A drone's motors should not shake its arms. Each motor stands over a 2.5 mm plastic floor, and wants one soft layer above the floor and the same piece again below it. That makes twelve a craft, 12,000 a year.

Datum is the motor's axis. Four shoulder screws on a 25 mm circle come from below, at 45 degrees to the arm's line. The shoulders are 4 mm across and 4 mm long, and the heads, 8 mm across, bear straight on the lower layer. So the two layers share 1.5 mm of height when the screws are tight. The motor's base is flat from 9 to 21 mm radius. Its 4 mm shaft turns in the middle, ending only 0.3 mm above the base's underside. Three phase wires pass through the floor on the outward side, from 14.3 mm radius on.

Lift is 25 N, upward, which the heads pass to the lower layer. Outdoor air, dry.

The shoulders fix the gap, so thickness alone sets the squeeze: 2 mm of EPDM in 1.5 mm is pressed by a quarter overall, whatever the fitter's hand. The layers don't share it evenly, for the motor's base presses about 410 mm2 of the upper one and the heads only 151 mm2 of the lower. By area, the upper gives about 0.13 mm, and the lower about 0.37 mm under the heads. Over a third is deep for rubber that stays pressed, so the sheet should be peroxide-cured EPDM, which takes less set. EPDM bears outdoor air. A flat piece like this is cut from sheet on a steel-rule die.

It is a 27 mm square with 4 mm corners. Its edge lies 13.5 mm from the axis, short of the wires, and still supports the whole of each 8 mm head. The four holes are 4 mm, snug on the shoulders, so the screws place the pad.

A 14 mm eye keeps rubber away from the turning shaft and leaves 3.5 mm of land to the screw holes. Full lift puts 25 N on four head rings of 38 mm2 each, 0.17 MPa, which is light for rubber. Nothing in the shape has a hand or a top, so one piece serves above and below.

The model, in CadQuery:

```python
"""Motor pad."""

import math
import cadquery as cq


def polar(radius, angle, about=(0, 0)):
    return about[0] + radius * math.cos(math.radians(angle)), about[1] + radius * math.sin(math.radians(angle))


PAD_T = 1
PAD_W = 27
PAD_EYE = 14
PAD_HOLE = 4
MOTOR_HOLES = [polar(12.5, 45 + 90 * k) for k in range(4)]  # four M3 on a 25 mm circle

pad = (
    cq.Workplane("XY")
    .box(PAD_W, PAD_W, PAD_T, centered=(True, True, False))
    .edges("|Z")
    .fillet(4)
)
pad = pad.cut(cq.Workplane("XY").pushPoints(MOTOR_HOLES).circle(PAD_HOLE / 2).extrude(PAD_T))
pad = pad.cut(cq.Workplane("XY").circle(PAD_EYE / 2).extrude(PAD_T))

result = pad
```
